A lid keeps dust and hands out of a driverless vehicle. A round deck, 340 mm across, rises and turns through its middle, and the lid must lift off past it. Heights are from the floor.

- Side walls: their inner faces enclose 994 × 694 mm, with end arcs R997, corners R57 and 48° facets. They reach to 200 mm or higher.
- Foam tape, 2 mm thick, seals the lid's rim against the walls and should be squeezed by about a quarter.
- Fixings: four posts with M5 threads, tops at 235 mm, at ±288 mm across and ±215 mm along from the centre.
- Posts that only catch a leaning hand: tops at 231 to 233 mm, below the front and rear.
- Nothing above 250 mm.
- 5 to 40 °C, fitted at about 20 °C.
- 200 a year; no tool over €8,000.

A metre-long lid at 200 a year can't pay for an injection mould, so ABS sheet is vacuum-formed over one tool and the openings are routed.

The rim's lower edge stands 2.8 mm inside the walls, which squeezes two layers of the 2 mm tape by 30% there. It starts at 194 mm, so it overlaps the walls by at least 6 mm. The skirt leans by 3°, 0.6 mm over 11.4, to release from the tool. At 200 mm the gap is therefore 3.1 mm, and the squeeze 22%. A crown 52 mm wide and 34 mm high then curves up to a flat top, which stiffens the edge. The wall is 4.4 mm, with the underside on the posts at 235 mm and the top at 239.4.

The middle opening is 346 mm, 3 mm clear of the deck all round.

ABS grows by about 0.08 mm per metre and kelvin. The screws lie 359 mm from the centre, so 20 K moves them 0.57 mm. Holes of 6.5 mm give an M5 screw 0.75 mm each way.

The rim moves more than the screws. Each end lies 494 mm from the centre, so from 20 to 5 °C it draws in by 0.59 mm, and the aluminium walls follow by 0.17 mm at most. A single layer of tape would need the lower edge 1.5 mm from the walls. In the cold that gap would open to 1.9 mm, and to 2.2 mm at 200 mm, so the tape would hardly seal the ends. Two layers make 4 mm, and at 5 °C their gap stays under 3.8 mm, even if the walls don't shrink at all.

The model, in CadQuery:

```python
"""Top cover."""

from math import cos, radians, sin
import cadquery as cq

LENGTH, WIDTH = 1000, 700
NOSE_R, NOSE_ANGLE, NOSE_FLAT = 1000, 13, 4
CORNER_R, FACET_ANGLE = 60, 48
SHELL_T = 3
SEAM_Y = 215
COVER_Z, COVER_UNDER, COVER_T, COVER_HOLE = 194, 235, 4.4, 346
COVER_INSET, COVER_CROWN = SHELL_T + 2.8, (52, 34)  # room for two layers of 2 mm tape; the crown's run and rise
COVER_SCREW_X, COVER_SCREW_HOLE = 288, 6.5  # wide holes let the cover grow with heat
SIDES = (1, -1)


def polar(radius, angle, centre=(0, 0)):
    return centre[0] + radius * cos(radians(angle)), centre[1] + radius * sin(radians(angle))


def grid(size, centre=(0, 0)):
    """The four corners of a hole pattern."""
    return [(centre[0] + a * size[0] / 2, centre[1] + b * size[1] / 2) for b in (-1, 1) for a in (-1, 1)]


NOSE_CENTRE = (0, NOSE_R - LENGTH / 2)
FIRST_CENTRE = polar(NOSE_FLAT, NOSE_ANGLE, polar(NOSE_R - CORNER_R, NOSE_ANGLE - 90, NOSE_CENTRE))
FACET_L = (WIDTH / 2 - CORNER_R - FIRST_CENTRE[0]) / cos(radians(FACET_ANGLE))
SECOND_CENTRE = polar(FACET_L, FACET_ANGLE, FIRST_CENTRE)


def body_plan(inset, z=0):
    """The body's outline in plan, set in from the outer face of the shells."""
    nose, corner = NOSE_R - inset, CORNER_R - inset
    first = [polar(corner, a - 90, FIRST_CENTRE) for a in (NOSE_ANGLE, (NOSE_ANGLE + FACET_ANGLE) / 2, FACET_ANGLE)]
    second = [polar(corner, a - 90, SECOND_CENTRE) for a in (FACET_ANGLE, (FACET_ANGLE + 90) / 2, 90)]
    tip, shoulder = polar(nose, -90, NOSE_CENTRE), polar(nose, NOSE_ANGLE - 90, NOSE_CENTRE)
    plan = cq.Workplane("XY", origin=(0, 0, z)).moveTo(-shoulder[0], shoulder[1])
    for side in SIDES:
        a, b, c, d, e, f, g = [(side * x, side * y) for x, y in (shoulder, *first, *second)]
        # the same corner at the other end of this side
        a2, b2, c2, d2, e2, f2, g2 = [(x, -y) for x, y in (a, b, c, d, e, f, g)]
        plan = (
            plan.threePointArc((0, side * tip[1]), a)
            .lineTo(*b)
            .threePointArc(c, d)
            .lineTo(*e)
            .threePointArc(f, g)
            .lineTo(*g2)
            .threePointArc(f2, e2)
            .lineTo(*d2)
            .threePointArc(c2, b2)
            .lineTo(*a2)
        )
    return plan.close()


COVER_SCREWS = grid((2 * COVER_SCREW_X, 2 * SEAM_Y))


def cover_dome(wall, drop=0):
    """The cover's outer body, or with a wall the room under it, which may reach further down."""
    run, rise = COVER_CROWN[0] - wall, COVER_CROWN[1] - wall
    knee, edge = COVER_UNDER + COVER_T - COVER_CROWN[1], COVER_INSET + 0.6 + wall
    flare = 0.6 * (knee - COVER_Z + drop) / (knee - COVER_Z)
    x = WIDTH / 2 - edge
    rim = (
        cq.Workplane("XZ")
        .moveTo(x + flare, COVER_Z - drop)
        .lineTo(x, knee)
        .ellipseArc(run, rise, 0, 90)
        .lineTo(x - run, COVER_Z - drop)
        .close()
        .sweep(body_plan(0), transition="transformed")
    )
    core = body_plan(edge + run, COVER_Z - drop).extrude(knee + rise - COVER_Z + drop)
    return rim.union(core)


result = (
    cover_dome(0)
    .cut(cover_dome(COVER_T, 1))
    .copyWorkplane(cq.Workplane("XY", origin=(0, 0, COVER_UNDER + COVER_T)))
    .pushPoints([(0, 0)])
    .hole(COVER_HOLE)
    .pushPoints(COVER_SCREWS)
    .hole(COVER_SCREW_HOLE)
)
```
